A turntable on a heavy handling arm must not turn past its limit if the control fails. This part stands on the fixed base, and a lug on the turntable runs against it from either side.

1. The base offers a blind round seat, 40 mm in diameter and 70 deep. Its floor is the datum for all heights.
2. That floor is 15 mm thick, with a 9 mm hole in its middle that can be reached from below.
3. The lug passes between 105 and 155 mm above the datum, on a radius of 305 mm from the turning axis.
4. The turntable's rim passes 35 mm from the seat's axis, from 97 mm upward.
5. The drive can push with 9,800 N m at its peak.
6. After a hard hit the part must be replaceable without lifting the turntable.
7. We need 3,000 a year, for indoor use.

At 305 mm, 9,800 N m is a push of 32 kN. I make the pin 145 mm long, so the lug meets its top 40 mm. The middle of that contact lies 55 mm above the seat's mouth, and 32 kN × 55 mm on a 39.9 mm round gives about 285 MPa. Mild steel would yield, so I take heat-treated 42CrMo4, which yields at 650 or more.

The shape is a plain bar, turned and parted off. It is 0.1 mm under the seat, so it drops in by hand and a bent one has a chance of coming out. The seat's 70 mm of depth carries the bending. One M8 thread, 18 deep in the lower end, takes a screw from below that only keeps the pin from rising. A 3 mm chamfer at the top and 1 mm at the foot ease fitting. The surface is blackened. A hit at full speed brings more than the drive's push, and is still to be tested.

The model, in build123d:

```python
"""Stop pin. Heights count from the ground under the base, so the seat's floor, the brief's datum, lies at z = 165."""

import math
from typing import NamedTuple
from build123d import *

X, Y, Z = Vector(1, 0, 0), Vector(0, 1, 0), Vector(0, 0, 1)
LEAD_IN = 0.5
PITCH = {3: 0.5, 4: 0.7, 5: 0.8, 6: 1, 8: 1.25, 10: 1.5, 12: 1.75, 16: 2, 20: 1.5, 24: 3, 13.157: 1.337, 20.955: 1.814}
CLEARANCE = {3: 3.4, 4: 4.5, 5: 5.5, 6: 6.6, 8: 9, 10: 11, 12: 13.5, 16: 17.5}  # ISO 273, medium
COUNTERBORE = {5: 10, 6: 11, 8: 15, 10: 18, 12: 20}
WASHER = {8: (8.4, 13, 1.5), 12: (13, 19, 1.5), 16: (17, 25, 3)}  # hardened: bore, outside, thickness


def at_z(z, spots=((0, 0),)):
    return [Vector(x, y, z) for x, y in spots]


def on(point, out=Z, x_dir=None):
    """The place of a piece whose z points along out."""
    return Location(Plane(point, x_dir or (Y if abs(out.X) > 0.9 else X - out * out.X), out))


def moved(place, point):
    return (place * Pos(point)).position


def aimed(place, way):
    return moved(place, way) - place.position


class Holes(NamedTuple):
    """Like holes: mouths, the way out of them, diameter and depth."""
    spots: list
    out: Vector
    d: float
    depth: float
    kind: str = "drill"  # drill, tap or ream
    blind: bool = False
    point: float = 0.182  # the length of the drill's point, in diameters

    @property
    def drill(self):
        return {"tap": round(self.d - PITCH.get(self.d, 0), 1), "ream": round(self.d - 0.2, 1)}.get(self.kind, self.d)

    @property
    def drilled(self):
        return self.depth + self.blind * {"tap": 3 * PITCH.get(self.d, 0), "ream": 0.6}.get(self.kind, 0)

    @property
    def from_behind(self):
        return self._replace(spots=[p - self.out * self.depth for p in self.spots], out=-self.out)

    def placed(self, place):
        return self._replace(spots=[moved(place, p) for p in self.spots], out=aimed(place, self.out))

    @property
    def threads(self):
        return [{"male": False, "d": self.d, "pitch": PITCH[self.d], "from": p, "to": p - self.out * self.depth} for p in self.spots]


class Seats(NamedTuple):
    """Like bores with a flat floor: the floors' centres, the way out, diameter, depth and the chamfer at the mouth."""
    spots: list
    out: Vector
    d: float
    depth: float
    lead: float = LEAD_IN


class Bolts(NamedTuple):
    """A set of cap screws: spots on the tapped face, the way to the heads, size and the thickness clamped."""
    spots: list
    out: Vector
    d: int
    length: int
    grip: float
    washers: bool = False

    @property
    def under_head(self):
        return self.grip + (WASHER[self.d][2] if self.washers else 0)

    def lifted(self, height):
        return [p + self.out * height for p in self.spots]

    placed = Holes.placed

    def tapped(self, through=0):
        return Holes(self.spots, self.out, self.d, through or math.ceil(self.length - self.under_head + 2 * PITCH[self.d]), "tap", not through)

    def clear(self, top=None, bottom=0):
        return Holes(self.lifted(top or self.grip), self.out, CLEARANCE[self.d], (top or self.grip) - bottom)

    def sunk(self, depth):
        return Seats(self.lifted(self.grip), self.out, COUNTERBORE[self.d], depth, 0)


STOP_PIN, STOP_PIN_D, STOP_PIN_FOOT, STOP_PIN_TOP = (-305, 0), 40, 165, 310
STOP_BOSS_TOP = 235
STOP_PIN_PROFILE = [(0, STOP_PIN_FOOT), (STOP_PIN_D - 0.1, STOP_PIN_FOOT, 1), (STOP_PIN_D - 0.1, STOP_PIN_TOP, 3), (0, STOP_PIN_TOP)]
STOP_SEAT = Seats(at_z(STOP_PIN_FOOT, [STOP_PIN]), Z, STOP_PIN_D, STOP_BOSS_TOP - STOP_PIN_FOOT)
STOP_BOLT = Bolts(STOP_SEAT.spots, -Z, 8, 30, 15)


def broken(profile):
    """(radius, height) points of a turned profile (diameter, height, chamfer)."""
    points = [Vector(p[0] / 2, p[1]) for p in profile]
    out = []
    for k, (point, given) in enumerate(zip(points, profile)):
        cut = given[2] if len(given) > 2 else 0
        out += [point + (points[(k + way) % len(points)] - point).normalized() * cut for way in (-1, 1)] if cut else [point]
    return [(p.X, p.Y) for p in out]


def spin(sketch, axis, mode):
    radial = on(axis.position, axis.direction).x_axis.direction
    revolve(Plane(axis.position, radial, radial.cross(axis.direction)) * sketch, axis, mode=mode)


def turned(profile, axis=Axis.Z, mode=Mode.ADD):
    """Revolves (diameter, height, chamfer) points."""
    spin(Face(Wire.make_polygon(broken(profile))), axis, mode)


def drill(*groups):
    """Cuts holes; a blind one ends in the drill's point, and a reamed one has a lead-in."""
    cutters = []
    for holes in groups:
        mouth = [(holes.d + 2 * LEAD_IN, 0), (holes.d, -LEAD_IN)] if holes.kind == "ream" else [(holes.d, 0)]
        full = holes.drilled if holes.kind == "ream" else holes.depth
        end = [(holes.drill, -full), (holes.drill, -holes.drilled), (0, -holes.drilled - holes.point * holes.drill)] if holes.blind else [(0, -full)]
        with BuildPart() as cutter:
            turned(list(dict.fromkeys([(0, 0), *mouth, (holes.d, -full), *end])))
        cutters += [on(spot, holes.out) * cutter.part for spot in holes.spots]
    add(cutters, mode=Mode.SUBTRACT)


def bore(*groups):
    for seats in groups:
        mouth = [(seats.d, seats.depth - seats.lead), (seats.d + 2 * seats.lead, seats.depth)] if seats.lead else [(seats.d, seats.depth)]
        with BuildPart() as cutter:
            turned([(0, 0), (seats.d, 0), *mouth, (0, seats.depth)])
        add([on(spot, seats.out) * cutter.part for spot in seats.spots], mode=Mode.SUBTRACT)


def lathe_piece(profile, *holes, seats=()):
    with BuildPart() as piece:
        turned(profile)
        bore(*seats)
        if holes:
            drill(*holes)
    return piece.part


result = lathe_piece(STOP_PIN_PROFILE, STOP_BOLT.placed(Pos(STOP_PIN).inverse()).tapped())
```
